Joins a robot wrist's gear to the next link. Heights are from the link's face, positive toward the gear.

- Link: socket Ø55 × 6 mm deep. Eight M3 hexagon screws with Ø6 × 0.5 mm washers stand ready on Ø62; the part must go on over them. They are tightened from the side, below the joint housing's mouth at 5.2 mm.
- A radial M3 screw at −3 mm, midway between two of those eight, reaches in to radius 25.5 mm, to stop the coupling turning back. With it out, grease must get from there to the gear.
- Gear: face at 6.5 mm, bore Ø36, eight M3 threads on Ø44. Its wave generator turns above 10.5 mm.
- Shaft seal Ø21 × 3, back at 7 mm.
- Cable tube: Ø11.54 foot, 5.9 mm long, shoulder at 7 mm; below it a bush Ø12.04 × 2 mm.
- Wiper ring round it, bore Ø71.6.
- 42 N m in a brake stop; 6,000 a year.

All the seats share one axis, so the part is turned from 6061-T6; the slots and holes are milled.

The screws cannot be put in from the side, so the rim has eight keyholes. Heads and washers pass the Ø6.8 ends, then a 14° twist brings the shanks into 3.3 mm slots. The rim is 2.5 mm thick and the washers 0.5 mm, which leaves 2.2 mm below the housing's mouth for a flat spanner. At Ø71 it clears the wiper ring.

A spigot 5.5 mm long centres the link. The radial screw enters a reamed Ø3.02 hole in it. From the same mouth a Ø1.6 hole slants up at 40° between two gear screws and carries the grease.

Eight M3 screws hold the gear, their heads sunk from below. A brake stop loads each with 42 N m / (8 × 22 mm) = 240 N. A boss ends at 10 mm, 0.5 mm below the wave generator, and holds the seal. The tube is pressed into the Ø11.5 bore beneath.

The model, in build123d:

```python
"""Small output flange. The link's face lies at z = -47, and +z points to the gear."""

import math
from types import SimpleNamespace
from build123d import *

WRIST_STEP = 94.65
CLEAR = {2: 2.4, 2.5: 2.9, 3: 3.4, 4: 4.5, 5: 5.5, 6: 6.6, 8: 8.5}
CLOSE, COUNTERBORE = {3: 3.3, 4: 4.3}, {3: 6, 4: 7.5}
SMALL = SimpleNamespace(
    name="Small", r=37.5, port=WRIST_STEP - 47, out=47, end=-40.5, rim=23, cheek=20,
    screw=3, screws=8, screw_r=31, screw_length=8, tap=6, key=6.8, twist=14, flange=2.5, pilot=27.5, recess=23.5, align_screw=12, grease_way=1.6, grease_slope=40,  # coupling
    gear_r=35, gear_face=-40.5, gear_ring=-31.5, gear_back=-17, gear_screws=8, gear_screw_r=32, gear_screw_length=25, gear_tap=8.4,  # size 14 gear
    spline_r=25, spline_screws=8, spline_screw_r=22, spline_screw_length=8, spline_bore=18, cam=8,
    stator_r=25, stack=11, rotor_r=14.5, bearing=(8.5, 13, 5), seal_r=12.5, seat_r=9.75, nose_r=7.5, inner_seal=(7.5, 10.5, 3), shaft_bore=6.25, tube=(5, 6),
    amps=2.8, peak_amps=4.3,
    clutch_r=10.5, clip=(7.15, 1), pin_r=19.5, post_r=22, board_r=30, window=(11, 20, 27), way=0, tie=11.5, guide_r=3.5,
    sockets=(("DF6", -4, 16.2, 0), ("GH2", 9.5, 10.3, 0), ("DF6", 14.5, 3.4, 0), ("GH2", 17.7, -3.7, 90), ("PTSM3", 18.7, -12.9, 90), ("SH2", -24.3, -6.3, 90), ("SH5", -15.3, 19, 0)),
    top=58, tilt=2, crown=200, edge=8, lid_r=31, lids=((60, 27.5, 20), (180, 7.5, 40), (300, 27.5, 20)))
GREASE_Z = -3
SPIGOT = 5.5
SEAL_BOSS = 3.5
TUBE_GRIP = 6
TUBE_STEP = 0.25
BUSH = 2
ALIGN_HOLE = 3.02
DOWN = (Align.CENTER, Align.CENTER, Align.MAX)
CUT = Mode.SUBTRACT


def tan(angle):
    return math.tan(math.radians(angle))


def turned(angle):
    return Rot(0, 0, angle)


def circle_of(r, count, start=0.0, z=0.0, down=False):
    """Places evenly spaced on a circle, x outward; their z points down if asked."""
    return [turned(start + 360 * k / count) * Pos(r, 0, z) * Rot(180 * down, 0, 0) for k in range(count)]


def radial(r, angle, z):
    """A place on a barrel, with z pointing outward."""
    return turned(angle) * Pos(r, 0, z) * Rot(0, 90, 0)


def section(*corners):
    """Half section about z from corners (r, z); a third number chamfers that corner or, if negative, rounds it."""
    with BuildSketch(Plane.XZ) as half:
        with BuildLine():
            Polyline(*[c[:2] for c in corners], close=True)
        make_face()
        for r, z, size in (c for c in corners if len(c) == 3):
            corner = half.vertices().sort_by_distance((r, z, 0))[0]
            chamfer(corner, size) if size > 0 else fillet(corner, -size)
    return half.sketch


def drilled(places, d, depth):
    """Holes into the part being built."""
    with Locations(*places):
        Cylinder(d / 2, depth, align=DOWN, mode=CUT)


def align_hole(j):
    """Mouth and depth of the hole in a twist-lock spigot that takes the tip of the grease port's screw."""
    return radial(j.pilot, 0, GREASE_Z - j.out), j.pilot - j.r + j.align_screw + 0.1


def align_seat(j):
    """Cuts that hole. The screw enters only when the coupling is twisted home. It is driven flush in threadlocker, short of the floor, and keeps the coupling from turning back"""
    mouth, depth = align_hole(j)
    drilled([mouth], ALIGN_HOLE, depth)
    drilled([mouth], 2.8, depth + 0.6)


def grease_way(j):
    """Mouth of the slanted hole from the output flange's spigot up into the gear, between two of its screws."""
    return Pos(j.pilot, 0, GREASE_Z - j.out) * Rot(0, 90 + j.grease_slope, 0)


def grease_way_length(j):
    return round((j.gear_face + 2 + 0.43 * j.grease_way + j.out - GREASE_Z) / math.sin(math.radians(j.grease_slope)), 1)


def spline_holes(j, z):
    return circle_of(j.spline_screw_r, j.spline_screws, 180 / j.spline_screws, z, down=True)


def flange_screw_seats(j):
    return spline_holes(j, j.gear_face - j.screw - 0.5)


def keyholes(j, z):
    """Cuts the twist-lock slots: heads and washers pass the wide end, and the narrow end clocks the joint"""
    with BuildSketch(Plane.XY.offset(z)) as slots:
        with PolarLocations(0, j.screws, 180 / j.screws):
            SlotArc(Edge.make_circle(j.screw_r, start_angle=0, end_angle=j.twist), CLOSE[j.screw])
        with PolarLocations(j.screw_r, j.screws, 180 / j.screws + j.twist):
            Circle(j.key / 2)
    extrude(slots.sketch, j.flange, mode=CUT)


def seal_floor(j):
    """Level of the inner seal's seat in the output flange."""
    return j.gear_face + SEAL_BOSS - j.inner_seal[2]


def web_level(j):
    """Underside of the output flange's web, which holds the cable tube and, below it, the wire bush."""
    return seal_floor(j) - TUBE_GRIP - BUSH


def output_flange_section(j):
    face, web, bore, bush, seat, top = -j.out, web_level(j), j.tube[1] - TUBE_STEP, j.tube[0] + 1, j.inner_seal[1], j.gear_face + SEAL_BOSS
    spigot, hub, pilot, dish = j.pilot - 0.03, j.pilot, j.spline_bore - 0.03, round(j.recess - (web - face + SPIGOT) / tan(j.grease_slope))
    return section((bush, web, 0.3), (dish, web), (j.recess, face - SPIGOT), (spigot, face - SPIGOT, 0.4), (spigot, face), (j.r - 2, face), (j.r - 2, face + j.flange),
                   (hub, face + j.flange), (hub, j.gear_face), (pilot, j.gear_face), (pilot, j.gear_face + 2, 0.4), (seat + 1.5, j.gear_face + 2), (seat + 1.5, top),
                   (seat, top, 0.3), (seat, seal_floor(j)), (bore, seal_floor(j)), (bore, web + BUSH), (bush, web + BUSH))


j = SMALL

with BuildPart() as piece:
    revolve(output_flange_section(j))
    keyholes(j, -j.out)
    align_seat(j)
    drilled(flange_screw_seats(j), CLEAR[j.screw], j.screw + 0.5)
    drilled([seat * Pos(0, 0, 10) for seat in flange_screw_seats(j)], COUNTERBORE[j.screw], 10)
    drilled([grease_way(j) * Pos(0, 0, 1)], j.grease_way, grease_way_length(j) + 1)

result = piece.part
```
